- Takes water from a valve to the elbow under a water cannon.
- It joins the backs of two upright, parallel 304 flanges with 50 mm bores, 224 mm apart. The front flange's centre is 41 mm lower.
- A weld-on G 1 outlet for a relief valve sits on its left side, 15 mm behind the middle and pointing 25° below level. The outlet has a 25 mm bore, and its saddle fits 60.3 mm pipe.
- Flow 20 L/s at 8 bar, with surges to 12 bar.
- It must drain forward by itself, against frost.
- 40 a year.

The flanges are out of line by 41 mm over 224 mm. A straight tube at a slope of 10.4° covers that without a bend, and drains forward as asked, down to a puddle under 3 mm deep behind the flange's smaller bore. The relief outlet points down and keeps a little water, so frost has to be tested there.

I take standard 60.3 × 3 mm tube in 304: it fits the outlet's saddle and welds to the flanges without a change of metal. Both ends are sawn to the same 10.4° mitre, so they stand flat on the upright flanges. The length along the axis is 227.7 mm.

The 54.3 mm bore is a little wider than the flanges', and the water runs at 8.6 m/s. At 12 bar the wall carries 1.2 × 54.3 / 6 = 11 MPa. The 3 mm is there for sound welds rather than for the pressure.

One 25 mm hole, drilled through the left wall only, matches the relief outlet's bore, so nothing throttles the valve when it opens.

The model, in CadQuery:

```python
"""Feed pipe. The origin is the middle of its axis; z runs forward along the pipe, y to the left, and x down, square to the pipe."""

import math
import cadquery as cq


def polar(radius, degrees):
    return radius * math.cos(math.radians(degrees)), radius * math.sin(math.radians(degrees))


FLANGE_T = 12
ELBOW_LEG = 62
INLET_Z = 505
VALVE_Y, VALVE_L = -285, 100  # the valve's middle, on the machine's forward axis, and its length
FEED_D, FEED_WALL = 60.3, 3
RELIEF_AT = -15
RELIEF_DIP = 25
RELIEF_BORE = 25
PAN_Y = 75
BASE_Z = 542
PEDESTAL_TOP_T = 16
FEED_Z = BASE_Z - PEDESTAL_TOP_T - ELBOW_LEG
FEED_RUN = PAN_Y - ELBOW_LEG - VALVE_Y - VALVE_L / 2 - 2 * FLANGE_T
FEED_SLOPE = math.degrees(math.atan2(INLET_Z - FEED_Z, FEED_RUN))

FEED_L = math.hypot(FEED_RUN, INLET_Z - FEED_Z)
RELIEF_BRANCH = cq.Plane(origin=(0, 0, RELIEF_AT), xDir=(0, 0, -1), normal=(*polar(1, 90 - RELIEF_DIP), 0))

# the space between the two sloping end planes
end_rise = FEED_D * math.tan(math.radians(FEED_SLOPE))
between_ends = (
    cq.Workplane("XZ")
    .polyline([
        (-FEED_D, -FEED_L / 2 - end_rise),
        (FEED_D, -FEED_L / 2 + end_rise),
        (FEED_D, FEED_L / 2 + end_rise),
        (-FEED_D, FEED_L / 2 - end_rise),
    ])
    .close()
    .extrude(FEED_D, both=True)
)

relief = cq.Workplane(RELIEF_BRANCH).circle(RELIEF_BORE / 2).extrude(FEED_D)

pipe = (
    cq.Workplane("XY")
    .circle(FEED_D / 2)
    .circle(FEED_D / 2 - FEED_WALL)
    .extrude(FEED_L, both=True)
    .intersect(between_ends)
    .cut(relief)
)

result = pipe
```
